The knee shaft of a prosthetic leg ends just outside a needle bearing on each side. Something has to close each end against dirt and trouser cloth. Measure from the shaft's end face, outward positive.

- The shaft, of steel C45, is tapped M10 × 1, 10 mm deep, and turns with this part.
- The bearing, 22 mm outside and with its own seals, ends at -0.7 mm.
- Round it the frame, which turns against the shaft by 130°, has a recess 25 mm in diameter. Its floor is at -0.5 and its mouth at +1.5 mm.
- Stand out no more than 5 mm from the shaft's end, with nothing to catch cloth.
- Removable with a hexagon key.
- No load but knocks; rain and sweat.
- 600 a year.

With no load to carry, this is a plain turned part in aluminium 6061-T6, made from bar. In a steel shaft wet with sweat, bare aluminium corrodes and its thread can seize, so thread and seat are greased before the cap goes in.

The head is 24 mm across. It covers the 22 mm bearing and leaves 0.5 mm all round in the recess, so it turns without rubbing. Cloth and coarse dirt stay out; water and fine grit can pass this gap, and the bearing's own seals stop them. It seats on the shaft's end face, which keeps it 0.5 mm off the recess floor.

The rim is 1.5 mm high, level with the mouth of the recess. From there a dome of 30 mm radius rises to about 3.6 mm, so cloth slides over it. A stud 8 mm long carries the M10 × 1 thread, with a relief 2 mm long under the head so that the head seats fully. A 4 mm hexagon socket lies in a shallow 10 mm dish.

The part in FreeCAD (millimetres):

```python
"""Pivot cap."""

import math
import FreeCAD as App
import Part
from FreeCAD import Vector

BREAK = 0.3
SHAFT_HALF = 34
CAP_D, CAP_TOP, CAP_DOME_R, CAP_STUD_L, CAP_KEY, CAP_KEY_DEPTH, CAP_DISH_D, CAP_DISH = 24, 38, 30, 8, 4, 3.5, 10, 0.8

CAP_T = CAP_TOP - SHAFT_HALF


def dome_point(r):
    """The point of the domed top at radius r, in the XZ plane."""
    return Vector(r, 0, CAP_T - CAP_DOME_R + math.sqrt(CAP_DOME_R ** 2 - r ** 2))


def polyline(points):
    """The straight edges through (radius, z) points, in the XZ plane."""
    return Part.makePolygon([Vector(r, 0, z) for r, z in points]).Edges


CAP_RIM = dome_point(CAP_D / 2).z
CAP_RELIEF = (8.6, -1, 2)

bore, relief_z, relief_width = CAP_RELIEF
CAP_STUD = [
    (4.3, -CAP_STUD_L),
    (5, 0.7 - CAP_STUD_L),
    (5, relief_z - relief_width / 2),
    (bore / 2, relief_z - relief_width / 2),
    (bore / 2, 0),
]
CAP_HEAD = [(CAP_D / 2 - BREAK, 0), (CAP_D / 2, BREAK), (CAP_D / 2, CAP_RIM)]

# The dish, and the key's blind hole with the drill's point
dish_edge = dome_point(CAP_DISH_D / 2)
drill_end = CAP_T - CAP_KEY_DEPTH - 1
drill_tip = drill_end - CAP_KEY / 2 / math.tan(math.radians(59))
CAP_SOCKET = [
    (CAP_DISH_D / 2, dish_edge.z),
    (CAP_DISH_D / 2, CAP_T - CAP_DISH),
    (CAP_KEY / 2, CAP_T - CAP_DISH),
    (CAP_KEY / 2, drill_end),
    (0, drill_tip),
]

dome = Part.Arc(dome_point(CAP_D / 2), dome_point((CAP_D + CAP_DISH_D) / 4), dish_edge).toShape()
edges = polyline([(0, -CAP_STUD_L), *CAP_STUD, *CAP_HEAD]) + [dome] + polyline([*CAP_SOCKET, (0, -CAP_STUD_L)])
cap = Part.Face(Part.Wire(edges)).revolve(Vector(0, 0, 0), Vector(0, 0, 1), 360)

# Hexagon socket
key_r = (CAP_KEY / 2 + 0.02) / math.cos(math.radians(30))
corners = [
    Vector(key_r * math.cos(math.radians(60 * i)), key_r * math.sin(math.radians(60 * i)), CAP_T - CAP_KEY_DEPTH)
    for i in range(6)
]
key = Part.Face(Part.makePolygon(corners + corners[:1])).extrude(Vector(0, 0, CAP_KEY_DEPTH))

result = cap.cut(key)
Part.show(result)
```
